- Shaft on which a water monitor's nozzle head tilts; it also lets the water into the head.
- Datum: the joint between gear case and monitor neck, distances towards the head; negative lies in the case.
- Neck: bores of 70.2 mm from 11 to 24 and 72 to 85 mm, with a water chamber between them.
- Bearings, 70 mm bore, 10 mm wide, begin at -47, 0 and 86 mm.
- Worm wheel: from -37 to -2.5 mm, held by a circlip 70 × 2.5 mm and a key 8 × 7 × 20 mm centred at -23 mm.
- Head: aluminium, with a 76.2 mm socket from 103 to 120 mm, then a 56 mm waterway.
- Seals: two O-rings 65 × 3 mm.
- Load: 16 bar; 100 N m peak from the wheel; 1.25 kN of jet across the axis at 158 mm.
- 26 l/s. 30 a year.

Water has to enter from the side while both ends turn in bearings. So the head's end is bored to 56 mm as far as 24 mm from the datum, and four slots open it to the chamber. Each is 46 × 32 mm; together they have twice the bore's area. The wheel's end stays solid.

Both seals run on the same 70 mm diameter, at 17 and 79 mm, so the water gives no net push along the axis. The bars between the slots are the weak place. They carry the wheel's 100 N m as short beams, at about 60 MPa; jet and water pressure add some 40, still well within 6061-T6.

It is turned from bar, with slots and keyseat milled. A 76 mm collar fits the head's socket and is welded there; aluminium suits aluminium. Seats and seal grooves are then finished in line. Two bearings slide on 69.97 mm. Only the last, at the collar, is pressed onto 70.02 mm, so no ring is forced over the seals' grooves.

CAD program (OpenSCAD, mm):

```openscad
// Small journal.

$fn = 192;

SEAT_GRIP = 0.02;
RING_PLAY = 0.03;  // where a ring slides in or on (G7, g6), so that no bearing is pressed through its balls
KEYSEAT = [20.04, 8.02, 4];
RELIEF_W = 2.5;
RELIEF_DEPTH = 0.8;
EYE_Y = 158;
EYE_L = 96;
JOURNAL_D = 70;
WATERWAY_D = 56;
SMALL_BEARING = [70, 90, 10];
WORM_W = -25;
WHEEL_KEY_W = WORM_W + 2;
JOURNAL_SEAT = 38;
JOURNAL_FLOOR = 24;
JOURNAL_PORT = [46, 32];
JOURNAL_SEAL_WS = [17, EYE_L - 17];

// A slot of the given overall size, along y.
module slot(length, width) {
    hull()
        for (side = [-1, 1])
            translate([0, side * (length - width) / 2])
                circle(d = width);
}

// Cuts a key's seat into a shaft, on +x.
module keyseat(radius, z, size = KEYSEAT) {
    translate([radius - size[2], 0, z])
        rotate([90, 0, 90])
            linear_extrude(6)
                slot(size[0], size[1]);
}

// The outside of a swivel's shaft, with the grooves for its circlip and O-rings.
function swivel_shaft(r, seals) =
    let (grooves = [[-2.6, 0, 1.5], for (w = seals) [w - 2, w + 2, 2.4]])
    [for (g = grooves) each [[r, g[0]], [r - g[2], g[0]], [r - g[2], g[1]], [r, g[1]]]];

r = (JOURNAL_D - RING_PLAY) / 2;
seat = (JOURNAL_D + SEAT_GRIP) / 2;
step = EYE_L - SMALL_BEARING[2];
end = EYE_Y - JOURNAL_SEAT;

// z runs from the datum towards the head; water enters by four ports; its seats are finished once it is welded into the head
difference() {
    rotate_extrude()
        polygon([
            [0, -47],
            [r - 1.5, -47],
            [r, -47 + 1.5],
            each swivel_shaft(r, JOURNAL_SEAL_WS),
            [r, step - 1],
            [seat, step - 1],
            [seat, EYE_L - RELIEF_W],
            [seat - RELIEF_DEPTH, EYE_L - RELIEF_W],
            [seat - RELIEF_DEPTH, EYE_L],
            [38, EYE_L],
            [38, end - 1],
            [38 - 1, end],
            [WATERWAY_D / 2, end],
            [WATERWAY_D / 2, JOURNAL_FLOOR],
            [0, JOURNAL_FLOOR]
        ]);

    for (angle = [0, 90])
        translate([0, 0, EYE_L / 2])
            rotate([90, 0, angle])
                linear_extrude(2 * JOURNAL_D, center = true)
                    slot(JOURNAL_PORT[0], JOURNAL_PORT[1]);

    keyseat(JOURNAL_D / 2, WHEEL_KEY_W);
}
```
